A motor's power socket needs a contact that joins the plug's earth to a solder tag on the housing, 60,000 times a year. Heights count from the socket's seat and lengths rearward from its middle: the plug grips two blades in line, each 3.5 mm wide, 0.6 mm thick and 2.8 mm apart, and must meet them before the live blades, which end at 3.8 mm. The socket's plastic floor is 1.6 mm thick and is moulded round the contact, whose outer face meets the tag's surface 1.65 mm below the seat, at 35° to the blades and within 5.6 mm of the middle; the finished joint is tested with 25 A.

Contact, conductor and solder joint can be one strip of metal, so I stamp it from C260 brass, 0.6 mm thick as the plug asks. This brass bends without cracking and solders well, and gold plating keeps the blades' contact clean.

The blades rise to 4.3 mm, 0.5 mm above the live ones, so earth makes first and breaks last. A bridge joins them between 0.45 and 1.2 mm, which buries it in the 1.6 mm floor, where the plastic grips it.

The tail leaves at the rear end of the bridge. It is 1.4 mm wide and so has 0.84 mm² for the test current. Below the seat it bends by 35°, round an inner radius equal to the sheet's thickness, and then lies flat on the tag for 1.8 mm. That gives the solder a face to hold instead of an edge. The outline is blanked flat, and the single bend follows on the multi-slide.

The model, in CadQuery:

```python
"""Earth contact."""

import math
import cadquery as cq

PAD_X = -7.3
PAD_Z = 37.5
POWER_SEAT = 31.7
CONTACT_PITCH, CONTACT_T, BLADE_W, BLADE_GAP, BLADE_TOP, EARTH_LEAD = 3.1, 0.6, 3.5, 2.8, 35.5, 0.5  # the earth blades make first and break last
BRIDGE = (32.15, 32.9)
Z_LEG = 43.1
EARTH_AT, EARTH_LEAN = (-12.2, 28.5, 34.7), 55  # where the solder tag is screwed to the housing, in the motor's coordinates, and how far that screw leans from upright
LOCK_WASHER = (3.2, 5.5, 0.45)
LUG_T = 0.4
EARTH_TAIL_W = 1.4
EARTH_TAIL_LAP = 1.8
EARTH_BEND_R = 0.6
CONTACT_X = [(1.5 - i) * CONTACT_PITCH for i in range(4)]  # U, V, W, earth


def tan(degrees):
    return math.tan(math.radians(degrees))


LEG_REAR = Z_LEG - PAD_Z
EARTH_BEND = 90 - EARTH_LEAN
EARTH_KNEE = EARTH_AT[1] + (LOCK_WASHER[2] + LUG_T) / math.cos(math.radians(EARTH_LEAN)) - (PAD_X + CONTACT_X[3] - CONTACT_T / 2 - EARTH_AT[0]) * tan(EARTH_LEAN)
EARTH_BEND_START = EARTH_KNEE + (EARTH_BEND_R + CONTACT_T) * tan(EARTH_BEND / 2)


def contact_outline(top, tail):
    """Two blades on one bridge, which give the plug two places to grip, and the corners of a tail: along the motor, and above the seat."""
    near, far = BLADE_GAP / 2, BLADE_GAP / 2 + BLADE_W
    corners = [(-far, BRIDGE[0]), *tail, (LEG_REAR, BRIDGE[1]), (far, BRIDGE[1]), (far, top), (near, top), (near, BRIDGE[1]),
               (-near, BRIDGE[1]), (-near, top), (-far, top)]
    return [(x, y - POWER_SEAT) for x, y in corners]


def earth_outline(end):
    front = LEG_REAR - EARTH_TAIL_W
    return contact_outline(BLADE_TOP + EARTH_LEAD, [(front, BRIDGE[0]), (front, end), (LEG_REAR, end)])


def bend_point(radius, degrees):
    """A point on the bend of the tail, seen from the side."""
    angle = math.radians(degrees)
    return (EARTH_BEND_START - POWER_SEAT - radius * math.sin(angle), radius * math.cos(angle) - EARTH_BEND_R)


def make_earth_contact():
    """Its tail is bent to lie on the earth lug."""
    blades = (
        cq.Workplane("XY")
        .polyline(earth_outline(EARTH_BEND_START))
        .close()
        .extrude(CONTACT_T)
    )
    # the corners of the bridge, then the tips of the blades
    blades = blades.edges("|Z").edges("not (<Y or >Y)").fillet(0.3)
    blades = blades.edges("|Z").edges(">Y").fillet(0.5)

    inner, outer = EARTH_BEND_R, EARTH_BEND_R + CONTACT_T
    tail = (
        cq.Workplane("YZ", origin=(LEG_REAR - EARTH_TAIL_W, 0, 0))
        .moveTo(*bend_point(outer, 0))
        .threePointArc(bend_point(outer, EARTH_BEND / 2), bend_point(outer, EARTH_BEND))
        .polarLine(EARTH_TAIL_LAP, 180 + EARTH_BEND)
        .polarLine(CONTACT_T, 270 + EARTH_BEND)
        .lineTo(*bend_point(inner, EARTH_BEND))
        .threePointArc(bend_point(inner, EARTH_BEND / 2), bend_point(inner, 0))
        .close()
        .extrude(EARTH_TAIL_W)
    )
    return blades.union(tail)


result = make_earth_contact()
```
